Your part turns the table of a 3,000 kg welding positioner. The table's slewing ring has an external spur gear: module 5, 112 teeth, 20 degrees, 48 mm wide.

The reducer makes 1,420 / 450 = 3.16 rpm, and the table must reach 0.5 rpm. The torque on the table is limited to 7,000 N m, in both directions, with frequent starts.

The reducer's shaft is a straight-sided spline with 8 keys, 46 mm at the root and 54 over the keys, 9 wide; it centres on the 46. Datum is the shaft's shoulder. The ring's teeth begin 3 mm beyond it, the shaft ends at 49, with an M12 thread in its end, and the underside of the turning table passes at 61. The retaining hardware must fit below the table too. Grease by hand, under a guard. 60 a year.

Speed sets the tooth count. With 17 teeth the table would make 3.16 × 17 / 112 = 0.48 rpm, too slow; 18 teeth give 0.507, and a 20 degree tooth is not undercut at that number.

The tooth force is 7,000 / 0.28 = 25 kN. The pinion is 50 mm long and overlaps the ring by 47, so by Lewis the root sees 25,000 / (47 × 5 × 0.308) = 345 MPa. That calls for 42CrMo4 with induction-hardened teeth, hobbed, with 2.5 mm root fillets.

Eight broached splines carry the torque. They clear the keys' tops by 0.3 mm, because the ground 46 mm bore does the centring. Between splines and tooth roots remain 11 mm of steel, about one tooth height.

At 50 mm long the pinion stands 1 mm proud of the shaft, so a washer can clamp it against the shoulder, and 11 mm are left below the table.

The model, in build123d:

```python
"""Pinion."""

import math
from build123d import *

LEAD_IN = 1
MODULE = 5
PINION_TEETH = 18
BACKLASH = 0.15
ROOT_R = 2.5
PINION_W = 50
PINION_BORE = 46
SPLINES, SPLINE_D, SPLINE_W, SPLINE_ROOM, SPLINE_R = 8, 54, 9, 0.3, 0.5  # ISO 14, 8 x 46 x 54, centred on the bore
SIDES = (-1, 1)


def polar(radius, angle):
    return (radius * math.cos(math.radians(angle)), radius * math.sin(math.radians(angle)))


def gear(teeth):
    """Outline of a 20 degree involute gear, with a tooth on +x."""
    pitch = MODULE * teeth / 2
    base, tip, root = pitch * math.cos(math.radians(20)), pitch + MODULE, pitch - 1.25 * MODULE
    involute = lambda r: math.degrees(math.tan(a := math.acos(min(base / r, 1))) - a)
    half = lambda r: math.degrees((math.pi * MODULE / 2 - BACKLASH) / 2 / pitch) + involute(pitch) - involute(r)
    start, edges = max(base, root), []
    radii = [start + (tip - start) * (k / 5) ** 1.5 for k in range(6)]
    for k in range(teeth):
        at = 360 * k / teeth
        for way in SIDES:
            edges.append(Edge.make_spline([Vector(polar(r, at + way * half(r))) for r in radii]))
            if base > root:
                edges.append(Edge.make_line(polar(root, at + way * half(base)), polar(base, at + way * half(base))))
        edges.append(Edge.make_three_point_arc(polar(tip, at - half(tip)), polar(tip, at), polar(tip, at + half(tip))))
        edges.append(Edge.make_three_point_arc(polar(root, at + half(start)), polar(root, at + 180 / teeth), polar(root, at + 360 / teeth - half(start))))
    return Face(Wire(edges))


def bore_cutter(d, length):
    """A through bore from z = 0 to length, with a lead-in at both mouths."""
    r = d / 2
    with BuildPart(mode=Mode.PRIVATE) as cutter:
        with BuildSketch(Plane.XZ):
            Polygon((0, 0), (r + LEAD_IN, 0), (r, LEAD_IN), (r, length - LEAD_IN), (r + LEAD_IN, length), (0, length), align=None)
        revolve(axis=Axis.Z)
    return cutter.part


with BuildPart() as pinion:
    with BuildSketch() as wheel:
        add(gear(PINION_TEETH))
        fillet(wheel.vertices().group_by(lambda corner: round(Vector(corner).length, 2))[0], ROOT_R)
        with PolarLocations(0, SPLINES // 2, angular_range=180):
            RectangleRounded(SPLINE_D + 2 * SPLINE_ROOM, SPLINE_W, SPLINE_R, mode=Mode.SUBTRACT)
    extrude(amount=PINION_W)
    add(bore_cutter(PINION_BORE, PINION_W), mode=Mode.SUBTRACT)

result = pinion.part
```
